Green shoots up to 18 mm thick are fed at 20 mm/s into this blade, edge-on, at 6,000 rpm, on the head of a flying hedge trimmer. It is centred on a 19.95 mm spigot, 1 mm high, and clamped between 35 mm flanges. At the end of the feed the thickest shoot lies between 28 and 46 mm from the axis and must be cut through. A guard leaves 58 mm of radius. When the saw is stopped, the blade should be able to rest without hanging lower than the head, which ends 30 mm below the axis. A springy shoot can jump into the teeth, and the motor gives only 0.3 N m continuously. Sap is wet and sticky. One blade a machine, 20 a year.

Low torque and springy wood ask for small, limited bites. The blade has two wings instead of a full disc. At 100 turns a second, 20 mm/s is 0.2 mm a turn, or 0.1 mm a wing. Ahead of each wing's four teeth runs a smooth ramp that ends 0.4 mm below the tips, so it pushes back a shoot that springs in further.

The 110 mm diameter reaches 9 mm past the thickest shoot. Across the wings the blade is about 49 mm, so at rest along the boom it stays above the head's lowest point.

420 stainless resists sap and can be hardened. The outline is laser-cut, then the blade is hardened and ground. It is 1.5 mm thick at the teeth and 1.2 mm inside, which gives 0.15 mm of clearance on each side in the cut. The hollow on both sides is round, with a radius of 50 mm, and ends 0.5 mm short of the gullets' floor, so only the outer 5 mm of each wing, the teeth and the ramp's outer edge, fills the kerf. If the hollow ended 43 mm out, the outer 12 mm would fill it and rub, and shoots under 12 mm would get hardly any clearance. The teeth are bevelled left and right in turn, so they slice the fibres at both sides of the kerf.

The model, in CadQuery:

```python
"""Saw blade. The jaw feeds it 0.1 mm a wing; the ramp ahead of the teeth pushes back what springs further in. The teeth are bevelled left and right in turn."""

from math import cos, hypot, radians, sin, tan
import cadquery as cq

BLADE_D, BLADE_BORE, BLADE_T, BLADE_KERF, BLADE_HOLLOW = 110, 20, 1.2, 1.5, 50  # it is ground thinner out to the radius BLADE_HOLLOW, just under the gullets
BLADE_TEETH, BLADE_GULLET, BLADE_FLEAM = (-23, -14, -5, 4), 4.5, 60  # angles of the tips on each wing; their depth; the bevel of their faces
BLADE_RAMP = [(54.6, 9), (52.6, 20), (49, 30)]  # radius and angle along the depth gauge that leads each wing


def polar(radius, angle):
    return radius * cos(radians(angle)), radius * sin(radians(angle))


def blade_blank():
    """Two wings, at rest along the boom, so that nothing hangs under the head. The teeth lead anticlockwise about z."""
    tip, root = BLADE_D / 2, BLADE_D / 2 - BLADE_GULLET
    tooth = [(root, -6), (tip - 1.2, -3.5), (tip, 0), (root, 0)]  # radius, and degrees from the tip
    teeth = [(r, at + off) for at in BLADE_TEETH for r, off in tooth][1:] + [(root, BLADE_RAMP[0][1] - 1.5), BLADE_RAMP[0]]
    outline = cq.Workplane("XY").moveTo(*polar(*teeth[0]))
    for turn in (0, 180):
        for r, at in teeth[1:]:
            outline = outline.lineTo(*polar(r, at + turn))
        ramp = [polar(r, at + turn) for r, at in BLADE_RAMP]
        outline = outline.threePointArc(ramp[1], ramp[2])
        outline = outline.lineTo(*polar(teeth[0][0], teeth[0][1] + turn + 180))
    return (
        outline.close()
        .extrude(BLADE_KERF)
        .edges("|Z")
        .filter(lambda e: abs(hypot(e.Center().x, e.Center().y) - root) < 0.01)
        .fillet(0.8)
    )


BLADE_FACES = [(at + turn, (-1) ** k) for turn in (0, 180) for k, at in enumerate(BLADE_TEETH)]  # each tooth's angle, and the side of its bevel
BLADE_FACE_R = (BLADE_D / 2 - BLADE_GULLET + 1, BLADE_D / 2 + 1)

back, relief = BLADE_KERF / tan(radians(BLADE_FLEAM)), (BLADE_KERF - BLADE_T) / 2
blade = (
    blade_blank()
    .cut(cq.Workplane("XY").circle(BLADE_BORE / 2).extrude(BLADE_KERF))
    # the hollows
    .cut(cq.Workplane("XY").circle(BLADE_HOLLOW).extrude(relief))
    .cut(cq.Workplane("XY", origin=(0, 0, BLADE_KERF)).circle(BLADE_HOLLOW).extrude(-relief))
)
for at, side in BLADE_FACES:
    plane = cq.Plane(
        origin=(*polar(BLADE_FACE_R[0], at), BLADE_KERF / 2),
        xDir=(*polar(1, at + 90), 0),
        normal=(*polar(1, at), 0),
    )
    bevel = (
        cq.Workplane(plane)
        .polyline([(back, -1.5 * side * BLADE_KERF), (back, side * BLADE_KERF / 2), (-back, side * BLADE_KERF / 2)])
        .close()
        .extrude(BLADE_FACE_R[1] - BLADE_FACE_R[0])
    )
    blade = blade.cut(bevel)

result = blade
```
